Scale collects in a tap's aerator, so its owner must be able to take it out. This part holds the aerator on the spout. Distances run outward from the collar where the spout's thread begins.

- Spout: M22 × 1 male thread, 6 mm long; collar 25 mm across.
- Rubber washer, 2 mm thick, between the thread's end and the aerator; it must be what stops the tightening.
- Aerator: flange 20.8 mm across from 7.6 to 11 mm, then a body of 19.8 mm up to 17.6 mm.
- 30 N may be hung on it.
- Water up to 90 °C, lime and descaler; in full view.
- Made 30,000 times a year.

The sleeve is turned from CW617N brass bar, given two milled flats, polished and chromed. Outside it is 25 mm, flush with the spout's collar, which leaves 1.5 mm of wall round the thread.

It stops 0.3 mm short of the collar, so the washer is squeezed before metal meets metal.

Inside, the bore steps down with the aerator. The thread runs to 7.6 mm, a 21 mm bore takes the flange, and at 11 mm a ledge narrows it to 20 mm. The ledge catches the flange by 0.4 mm all round and pulls it against the washer.

The sleeve ends at 18 mm, 0.4 mm past the aerator, and so shields its face from knocks. The mouth is flared inside and chamfered outside.

The rubber washer seals without much torque, so the sleeve can be tightened by hand. Getting it off is another matter: lime grips the thread, and wet fingers slip on a smooth chromed round. On a plain round the owner might not get the aerator out, so the sleeve has two opposite flats for a 24 mm spanner, from 11 mm to the mouth. They are 0.5 mm deep and 7 mm wide, and leave 2 mm of wall round the 20 mm bore.

CAD program (CadQuery, mm):

```python
"""Aerator sleeve."""

import cadquery as cq

AERATOR_THREAD = 22  # EN 246: M22 x 1
FINE_PITCH = 1
TUBE_D = 25
SLEEVE_GAP = 0.3
SLEEVE_L = 18
SLEEVE_AF = 24  # two spanner flats, from the aerator's ledge to the mouth
AERATOR_D, AERATOR_AT, AERATOR_SEAT, SLEEVE_CORE = 20, 7.6, 11, AERATOR_THREAD - FINE_PITCH
SLEEVE_OUT = [(TUBE_D - 0.5, SLEEVE_GAP), (TUBE_D, SLEEVE_GAP + 0.25), (TUBE_D, SLEEVE_L - 0.6), (TUBE_D - 1.2, SLEEVE_L)]
SLEEVE_BORE = [(AERATOR_THREAD + 0.6, SLEEVE_GAP), (AERATOR_THREAD, SLEEVE_GAP + 0.3), (AERATOR_THREAD, AERATOR_AT), (SLEEVE_CORE, AERATOR_AT),
               (SLEEVE_CORE, AERATOR_SEAT), (AERATOR_D, AERATOR_SEAT), (AERATOR_D, SLEEVE_L - 1), (AERATOR_D + 2, SLEEVE_L)]


def profile(outside, bore):
    """Half section of a round piece from (diameter, z) corners."""
    return cq.Workplane("XZ").polyline([(d / 2, z) for d, z in outside + bore[::-1]]).close()


def flats_waste():
    """Leaves two opposite flats for a spanner."""
    sides = [(0, -SLEEVE_AF), (0, SLEEVE_AF)]
    return cq.Workplane("XY", origin=(0, 0, AERATOR_SEAT)).pushPoints(sides).rect(TUBE_D, SLEEVE_AF).extrude(SLEEVE_L)


result = profile(SLEEVE_OUT, SLEEVE_BORE).revolve(360, (0, 0, 0), (0, 1, 0)).cut(flats_waste())
```
